Where a robot's cable harness leaves one casting and loops across to the next, it must be anchored so that the loop's movement does not reach the wires inside. Each anchor is screwed to a flat pad by two M5 screws 60 mm apart. The pad ends at most 17 mm beyond the line of the screws, and the bundle, 12 to 22 mm thick, leaves square to that line. It is strapped with ordinary cable ties somewhere between 24 and 45 mm from it, on either face of the anchor. Allow for a pull of 100 N at the far tie, in a dusty shop. Four go into each robot, 1,200 a year.

A tie needs something free to go round, so the plate is a T: a bar of 78 by 18 mm under the screws, and a tongue that runs out past the pad to 52 mm from their line. The tongue is 16 mm wide and its last 6 mm widen to 22, so a tie cannot slide off. A pull of 100 N at 45 mm bends it over the pad's edge with about 3.3 N m, if that edge is 12 mm out. In 4 mm sheet that is 77 MPa, a third of what S235 yields at. The shape is flat, so a laser cuts it complete with its 5.5 mm holes and no tool is needed for 1,200 a year. Corners are rounded to 1.4 mm and the piece is tumbled, because cables and ties rub there; powder coating keeps off rust.

CAD program (FreeCAD, mm):

```python
"""Tie plate."""

import FreeCAD as App
import Part
from FreeCAD import Vector

CLEARANCE = {3: 3.4, 4: 4.5, 5: 5.5, 6: 6.6, 8: 9, 10: 11, 12: 13.5, 16: 18}


def pair(apart, x=0, y=0):
    return [(x - apart / 2, y), (x + apart / 2, y)]


TIE_T, TIE_SCREWS, TIE_TONGUE = 4, pair(60), 52

side = [(39, -9), (39, 9), (8, 9), (8, TIE_TONGUE - 6), (11, TIE_TONGUE - 6), (11, TIE_TONGUE)]
points = [Vector(x, y, 0) for x, y in side + [(-x, y) for x, y in side[::-1]]]
outline = Part.makePolygon(points + points[:1])
plate = Part.Face(outline).extrude(Vector(0, 0, TIE_T))

# the upright edges lie at half the thickness
corners = [e for e in plate.Edges if abs(e.CenterOfMass.z - TIE_T / 2) < 1e-6]
plate = plate.makeFillet(1.4, corners)

for x, y in TIE_SCREWS:
    plate = plate.cut(Part.makeCylinder(CLEARANCE[5] / 2, TIE_T + 2, Vector(x, y, -1)))

result = plate
Part.show(result)
```
